This part lets an artificial thumb swing round the palm through 80° while the thumb opens and shuts on a pivot of its own.

Datum: the swing axis, and the hand base's thrust face at 0; distances run toward the fingers.
- Fixed axle of 10 mm; its head has its face at 13.1 mm.
- A worm wheel drives the part through a spring clutch ring, which needs a seat 14 mm in diameter between 0 and 7 mm.
- Thumb pivot: a 4 mm pin, square to the swing axis, 15.65 mm from it and 29 mm from the datum. The thumb's bush there is 8.3 mm long.
- The thumb's tail reaches in to the swing axis below the pivot and must stay free.
- A fixed sensor reads two magnets, 3 × 2 mm, at 9 mm radius and 10 mm from the datum, 105° and 155° round from the pivot's direction, counterclockwise as seen from the fingers.
- Loads at the thumb's tip, 83 mm ahead of the pivot: 60 N closing, 63 N sideways.
- 200 a year.

Two axes lie at right angles here, with a bearing, a clutch seat and a fork to hold true to each other. That calls for milling from solid; 7075-T6 keeps it light and hard enough for the press fits.

The hub is 14 mm in diameter and 7 mm long for the clutch ring. A 6 mm wall follows it, which makes 13 mm in all and leaves 0.1 mm of play under the axle's head. The 10 mm bore runs through both.

From the wall two cheeks reach forward to the pivot. They are 3.3 mm thick and 8.4 mm apart, so the 8.3 mm bush turns freely between them. Between cheeks and swing axis the part is open for the thumb's tail. A sideways 63 N at the tip pulls one cheek and pushes the other with 63 × 83 / 11.7 = 447 N. Beside the pin's hole that is only 23 MPa.

The wall's rim has 9 mm radius and takes the two magnets in blind holes.

The model, in FreeCAD:

```python
"""Thumb carrier. z runs along the swing axis toward the fingers and is 0 level with the thumb's pivot,
so the hand base's thrust face, the brief's datum, lies at z = -29. y points from the axis to the pivot."""

import math
import FreeCAD as App
import Part
from FreeCAD import Vector

ANGLE_MAGNET = (3, 2)
TAIL = 16
TAIL_LEAN = 17
THUMB_PIN = (4, 16)
CARRIER_HALF, CARRIER_ROUND_R, CARRIER_GAP, CARRIER_WALL, CHEEK_R, CARRIER_CHAMFER = 7.5, 9, 8.4, 6, 5, 3
CARRIER_MAGNET_ANGLES = (-115, -165)
HUB_BACK = -29
HUB_LONG = 7
HUB_D = 14
AXLE_D = 10


def polar(radius, angle, centre=(0, 0)):
    return centre[0] + radius * math.cos(math.radians(angle)), centre[1] + radius * math.sin(math.radians(angle))


PIVOT_R = TAIL * (1 + math.cos(math.radians(TAIL_LEAN))) / 2
CARRIER_BACK = HUB_BACK + HUB_LONG
CARRIER_FRONT = CARRIER_BACK + CARRIER_WALL
CARRIER_MAGNETS = [(Vector(*polar(CARRIER_ROUND_R, angle), CARRIER_BACK + CARRIER_WALL / 2), Vector(*polar(-1, angle), 0)) for angle in CARRIER_MAGNET_ANGLES]


def carrier_outline():
    top, corner_r, neck_r = PIVOT_R + CHEEK_R, 2, 6
    corner = (CARRIER_HALF - corner_r, top - corner_r)
    neck_x = CARRIER_HALF + neck_r
    neck = (neck_x, math.sqrt((CARRIER_ROUND_R + neck_r) ** 2 - neck_x ** 2))
    neck_angle = math.degrees(math.atan2(neck[1], neck[0]))

    def side_edges(side):
        corner_arc = [Vector(side * x, y, 0) for x, y in (polar(corner_r, angle, corner) for angle in (90, 45, 0))]
        neck_arc = [Vector(side * x, y, 0) for x, y in (polar(neck_r, 180 + angle, neck) for angle in (0, neck_angle / 2, neck_angle))]
        return [
            Part.Arc(*corner_arc).toShape(),
            Part.LineSegment(corner_arc[2], neck_arc[0]).toShape(),
            Part.Arc(*neck_arc).toShape(),
        ]

    round_end = Part.Arc(*[Vector(*polar(CARRIER_ROUND_R, angle), 0) for angle in (neck_angle, -90, 180 - neck_angle)]).toShape()
    top_edge = Part.LineSegment(Vector(-corner[0], top, 0), Vector(corner[0], top, 0)).toShape()
    return Part.Face(Part.Wire(side_edges(1) + [round_end] + side_edges(-1)[::-1] + [top_edge]))


carrier = Part.makeBox(4 * CARRIER_HALF, 4 * PIVOT_R, CARRIER_WALL, Vector(-2 * CARRIER_HALF, -2 * PIVOT_R, CARRIER_BACK))

low_front = Vector(-CARRIER_HALF, PIVOT_R - CHEEK_R, CARRIER_FRONT)
low_back = Vector(-CARRIER_HALF, PIVOT_R + CHEEK_R, CARRIER_FRONT)
high_back = Vector(-CARRIER_HALF, PIVOT_R + CHEEK_R, 0)
high_front = Vector(-CARRIER_HALF, PIVOT_R - CHEEK_R, 0)
cheeks = Part.Face(Part.Wire([
    Part.LineSegment(low_front, low_back).toShape(),
    Part.LineSegment(low_back, high_back).toShape(),
    Part.Arc(high_back, Vector(-CARRIER_HALF, PIVOT_R, CHEEK_R), high_front).toShape(),
    Part.LineSegment(high_front, low_front).toShape(),
])).extrude(Vector(2 * CARRIER_HALF, 0, 0))
cheeks = cheeks.cut(Part.makeCylinder(THUMB_PIN[0] / 2 - 0.015, 4 * CARRIER_HALF, Vector(-2 * CARRIER_HALF, PIVOT_R, 0), Vector(1, 0, 0)))
cheeks = cheeks.cut(Part.makeBox(CARRIER_GAP, 4 * CHEEK_R, CHEEK_R - CARRIER_FRONT, Vector(-CARRIER_GAP / 2, PIVOT_R - 2 * CHEEK_R, CARRIER_FRONT)))
carrier = carrier.fuse(cheeks).removeSplitter()

edge = Vector(-2 * CARRIER_HALF, PIVOT_R + CHEEK_R, CARRIER_BACK)
chamfer = Part.Face(Part.makePolygon([
    edge + Vector(0, -CARRIER_CHAMFER, 0),
    edge + Vector(0, 0, -CARRIER_CHAMFER),
    edge + Vector(0, CARRIER_CHAMFER, 0),
    edge + Vector(0, 0, CARRIER_CHAMFER),
    edge + Vector(0, -CARRIER_CHAMFER, 0),
])).extrude(Vector(4 * CARRIER_HALF, 0, 0))
carrier = carrier.cut(chamfer)

column = carrier_outline().translated(Vector(0, 0, 2 * CARRIER_BACK)).extrude(Vector(0, 0, -4 * CARRIER_BACK))
carrier = carrier.common(column).removeSplitter()

carrier = carrier.fuse(Part.makeCylinder(HUB_D / 2, HUB_LONG, Vector(0, 0, HUB_BACK))).removeSplitter()
carrier = carrier.cut(Part.makeCylinder(AXLE_D / 2, -2 * HUB_BACK, Vector(0, 0, 1.5 * HUB_BACK)))
for point, inward in CARRIER_MAGNETS:
    carrier = carrier.cut(Part.makeCylinder(ANGLE_MAGNET[0] / 2 + 0.05, ANGLE_MAGNET[1], point, inward))

result = carrier.removeSplitter()
Part.show(result)
```
